Needed: the upper half of a clamp for three parallel gas pipes on top of a beam, 400 a year.

The pipes are brass, 14 mm outside, side by side at 26 mm pitch. The lower half is a block with matching half-round grooves; its top face lies 0.5 below the pipes' centres. Two M5 screws come down between the pipes, 13 each side of the middle one, through both halves into the beam.

Each pipe has a hexagon at both ends, and one clamp sits just inside each. The hexagon's shoulder is 10 from the clamp's middle, and should meet the clamp so that the pipe cannot shift endwise when a hose is tugged. The lower half stops the hexagons turning. The clamp must grip all three pipes, and must not mark them. Gas pressure does not load it.

To grip the pipes, the cap must touch them before it touches the block below. Its underside therefore stays 0.5 above the pipes' centres, which leaves a 1 mm gap between the halves for the screws to pull on.

It is a bar of 6061 aluminium, 76 long, 20 wide and 11.5 thick. The 20 mm width puts its end face 10 from the middle, right at the hexagons' shoulders, so the two clamps stand between the hexagons and hold each pipe endwise. Above the pipes 5 mm of metal remains.

The three 14 mm grooves are milled in the same set-up as the outline, so their pitch matches the lower half without fitting. Between grooves there is 12 mm at the split line. A 5.5 mm screw hole leaves just over 3 mm each side. The holes are drilled in a jig.

The model, in OpenSCAD:

```openscad
// Pipe cap.

$fn = 96;

CLEAR_5 = 5.5;
PIPE_D = 14;
PIPE_PITCH = 26;
PIPE_LANES = [-PIPE_PITCH, 0, PIPE_PITCH];
PIPE_CLAMP = 20;
SADDLE_CAP = 12;
SADDLE_HOLES = [for (s = [-1, 1]) [0, s * PIPE_PITCH / 2]];
SADDLE_HALF = PIPE_PITCH + 12;
CLAMP_GAP = 1;
eps = 0.01;

module pipe_clamp(z0, z1) {
    difference() {
        translate([-PIPE_CLAMP / 2, -SADDLE_HALF, z0])
            cube([PIPE_CLAMP, 2 * SADDLE_HALF, z1 - z0]);

        for (y = PIPE_LANES)
            translate([-PIPE_CLAMP / 2 - eps, y, 0])
                rotate([0, 90, 0])
                    cylinder(d = PIPE_D, h = PIPE_CLAMP + 2 * eps);

        for (p = SADDLE_HOLES)
            translate([p[0], p[1], z0 - eps])
                cylinder(d = CLEAR_5, h = z1 - z0 + 2 * eps);
    }
}

pipe_clamp(CLAMP_GAP / 2, SADDLE_CAP);
```
